This lever steers a drone's tail wheel. It sits on the wheel's upright 5 mm post, which has a flat 0.4 mm deep and 3.2 mm long ground into it, directly under a bronze bush with an 8 mm end face. Two springs of 1.2 mm wire hook into it, 17 mm to each side of the post's axis; their full loops are 7.6 mm wide inside. They pull forward, and when a stone knocks the wheel 30° aside one of them pulls with 33 N. The lever must also pass the tail's landing load, 65 N upward, from post to bush, and come off for service. Dirt and water reach it. 120 a year are wanted.

The spring loops and the post's fixing pull the thickness in opposite directions. A set screw into the flat needs a threaded hole through the edge, and 6.35 mm plate leaves 1.7 mm above and below an M3 thread. The loops must still close round the ends. There, 2.4 mm of metal outside each 3.2 mm eye and 6.35 mm of thickness make a diagonal of 6.8 mm, which fits in 7.6 mm.

The screw on the flat takes the steering: 33 N × 14.7 mm = 0.49 N m at 30°. The flat's ends hold the screw endwise, so the lever also serves as the thrust collar under the bush. Round the 5.1 mm bore it widens to 14 mm, which gives the screw 4.4 mm of wall and covers the bush's 8 mm face.

It is laser-cut from aluminium 6061-T6, which doesn't rust; the bore is drilled and the screw hole tapped.

The model, in CadQuery:

```python
"""Tiller."""

import cadquery as cq

STRUT_D = 5
POST_D = STRUT_D
TILLER, TILLER_THICK, TILLER_EYE = 17, 6.35, 3.2
BUSH_BORE = POST_D + 0.1

hub = cq.Workplane("XY").circle(7).extrude(TILLER_THICK / 2, both=True)

tiller = (
    cq.Workplane("XY")
    .slot2D(2 * TILLER + 8, 8)
    .extrude(TILLER_THICK / 2, both=True)
    .union(hub)
    .faces(">Z")
    .workplane(origin=(0, 0, 0))
    .hole(BUSH_BORE)
    .pushPoints([(TILLER, 0), (-TILLER, 0)])
    .hole(TILLER_EYE)
    .cut(cq.Workplane("XZ").circle(1.5).extrude(-8))
)

result = tiller
```
